Close the gear room in the side of a welding robot's wrist. Its axis, J5, is the datum: x forward, z up, in mm. The room opens with a bore of 90 in a flat aluminium seat. That seat runs from x = −52 to 51 and about 49.3 above and below the axis, and its front corners slope from (21, ±49.3) to (51, ±19.5).

M4 threads wait on a 99 circle at ±22.5° and ±67.5° from forward, and at (−38, ±36). Inside, a gear of 86 turns on the axis, 1 below the seat, and its shaft's end screw turns 0.8 below the seat. Outside, the wrist's flank stands 5.5 above the seat, and only screw heads and the glass may pass it by more than 1.

Fitters need to see the oil level through an M16 sight glass with 6 mm of thread. They also need two M6 plugs, so that oil can go in and out whichever way the wrist is turned. There is spatter outside. 300 a year.

With only 0.8 mm to a turning screw and 1 mm to the gear round it, the inside must be perfectly flat. A plain plate does this, and flange sealant on the seat keeps the oil in without a groove.

I make it 6 mm thick, which leaves it 0.5 mm proud of the wrist's flank. That also gives the M16 glass its full thread and the M6 plugs one diameter, with nothing standing through on the inside. Thinner sheet would need welded or pressed-in bosses.

6061-T6 is light, takes threads well and expands like the housing. The outline is laser-cut and stays about 0.5 to 1 mm inside the seat's front end. Along the sloped corners it runs from 0.3 mm inside the casting's rounded edge to 0.1 mm over it. At the sides it is flush with that edge, or up to 0.2 mm over it. The holes are then drilled and tapped in a jig.

The glass sits 28 mm above the axis. The plugs lie across the axis from each other, one 25 mm behind it and 32 mm up, the other 25 mm ahead and 32 mm down, all within the 90 mm opening. At axis height they would be 28 mm below the middle of the glass, and with the forearm level could neither fill to it nor empty the room. Here the upper hole's lower edge is 1 mm above the glass's middle. Oil is pumped in at the lower plug while air leaves by the upper. The upper one goes back in first, so that little runs out before the lower one follows. To drain, the forearm dips 38°, which puts one plug straight above the other and leaves under 2 mm of oil in the bore; with the forearm level about 10 mm stays. After half a turn of J4 the plugs change places.

They still do not serve every way the wrist may be turned. Facing up, the lid cannot drain, and facing down, it cannot be filled. As the forearm rises, the upper plug sinks: from 3° on, its hole's lower edge is below the middle of the glass, and at 52° both plugs are level, as they are with the forearm dipped as far after half a turn of J4. The service sheet must therefore set the poses: the glass above the axis, and the forearm level to fill and dipped 38° to drain. To change oil in the others too would take a further plug in the housing, which is for the lead engineer to choose. Six button-head screws hold the lid.

The model, in CadQuery:

```python
"""Wrist lid. The J5 axis runs along y through x = 640, z = 0. The seat lies at y = -110, and outside is toward -y."""

import cadquery as cq

CLEARANCE = {4: 4.5}  # ISO 273 medium up to M12

FOREARM_L = 640
RIGHT_Y = -116
WRIST_LID_Y = -110
WRIST_LID = [(690, 20), (661, 49.5), (608, 49.5), (589, 34), (589, -34), (608, -49.5), (661, -49.5), (690, -20)]
WRIST_LID_SCREWS = [(602 - FOREARM_L, -36), (602 - FOREARM_L, 36)]  # the other four lie on a circle about the J5 axis
WRIST_SIGHT_GLASS = [(0, 28)]
WRIST_OIL_PLUG = [(-25, 32), (25, -32)]  # one above the glass's middle, one low in the room

lid = (
    cq.Workplane("XZ", origin=(0, WRIST_LID_Y, 0))
    .polyline(WRIST_LID)
    .close()
    .extrude(WRIST_LID_Y - RIGHT_Y)
    .edges("|Y")
    .fillet(8)
)

# Holes from the outside, placed about the J5 axis
lid = (
    lid.copyWorkplane(cq.Workplane("XZ", origin=(FOREARM_L, RIGHT_Y, 0)))
    .polarArray(99 / 2, -67.5, 135, 4)
    .hole(CLEARANCE[4])
    .pushPoints(WRIST_LID_SCREWS)
    .hole(CLEARANCE[4])
    .pushPoints(WRIST_SIGHT_GLASS)
    .hole(16)
    .pushPoints(WRIST_OIL_PLUG)
    .hole(6)
)

result = lid
```
